Each door of an indoor panel board has a latch case put in from the front. Its bezel rests on the door's face. Two of these parts, one at each end, pull it tight from inside.

- Datum: the axis of the boss at the case's end, and the door's inner face.
- Boss: 6 mm diameter, ending 6.5 mm behind the door, with an M3 thread in its end. A rib as wide as the boss joins it to the case, whose end wall is 3 mm from the axis.
- The door's cut-out round the boss is 6.5 mm wide. The part bears on the 1.5 mm sheet beside it.
- Room: a lock plate turns 12 mm behind the door. Only the screw's head may reach into its plane.
- Load: 100 N on the lock plate, 26.3 mm from the case's middle, tips the case over the bezel's edge at 9.5 mm. That gives 100 × 16.8 / 9.5 = 177 N, at worst all on one boss.
- 4,000 a year.

To pull the bezel tight, the part must press on the door and never on the boss. It is a small cap over the boss, with an M3 screw through its roof. The inside is 7 mm deep and the boss 6.5 high, so 0.5 mm stays free for tightening.

I die-cast it in zinc. Pocket and screw hole come out of the mould with 1.5° of draft, and nothing is machined. It is out of sight, so it stays unplated.

The pocket is 6.6 mm wide, which leaves 0.3 mm beside the boss. Its walls are 2.2 mm thick and stand wholly on sheet, just outside the 6.5 mm cut-out. The side toward the case is open to let the rib through, and the walls end 2.7 mm from the axis, 0.3 short of the case.

The roof is 2.5 mm thick. Taken as a beam across the pocket, with 4.3 mm of width left beside the hole, it sees 177 × 6.6 / 4 = 292 N·mm over 4.5 mm³, about 65 MPa, before the screw's own tension.

The model, in OpenSCAD:

```openscad
// Latch clamp. A cap that stands on the door round one boss, open toward the case.

$fn = 96;

M3_CLEAR = 3.4;
CORE_DRAFT = 1.5;
BOSS_D = 6;
CLAMP_W = 11;
CLAMP_MOUTH = 2.7;
CLAMP_H = 9.5;
CLAMP_ROOF = 2.5;

eps = 0.01;
slope = tan(CORE_DRAFT);

// A drafted slot from z = bottom to z = top, with its full width at z = 0
module drafted_slot(width, reach, bottom, top) {
    hull()
        for (y = [0, -reach])
            translate([0, y, bottom])
                cylinder(h = top - bottom,
                         r1 = width / 2 - bottom * slope,
                         r2 = width / 2 - top * slope);
}

difference() {
    drafted_slot(CLAMP_W, CLAMP_MOUTH, 0, CLAMP_H);

    // The mouth's face leans in with the draft
    translate([0, -CLAMP_MOUTH, 0])
        rotate([-CORE_DRAFT, 0, 0])
            translate([-CLAMP_W, -CLAMP_W, -1])
                cube([2 * CLAMP_W, CLAMP_W, CLAMP_H + 2]);

    // Room for the boss
    drafted_slot(BOSS_D + 0.6, CLAMP_W, -eps, CLAMP_H - CLAMP_ROOF);

    // Screw hole, narrower toward the boss
    translate([0, 0, CLAMP_H - CLAMP_ROOF - eps])
        cylinder(h = CLAMP_ROOF + 2 * eps,
                 r1 = M3_CLEAR / 2 - (CLAMP_ROOF + eps) * slope,
                 r2 = M3_CLEAR / 2 + eps * slope);
}
```
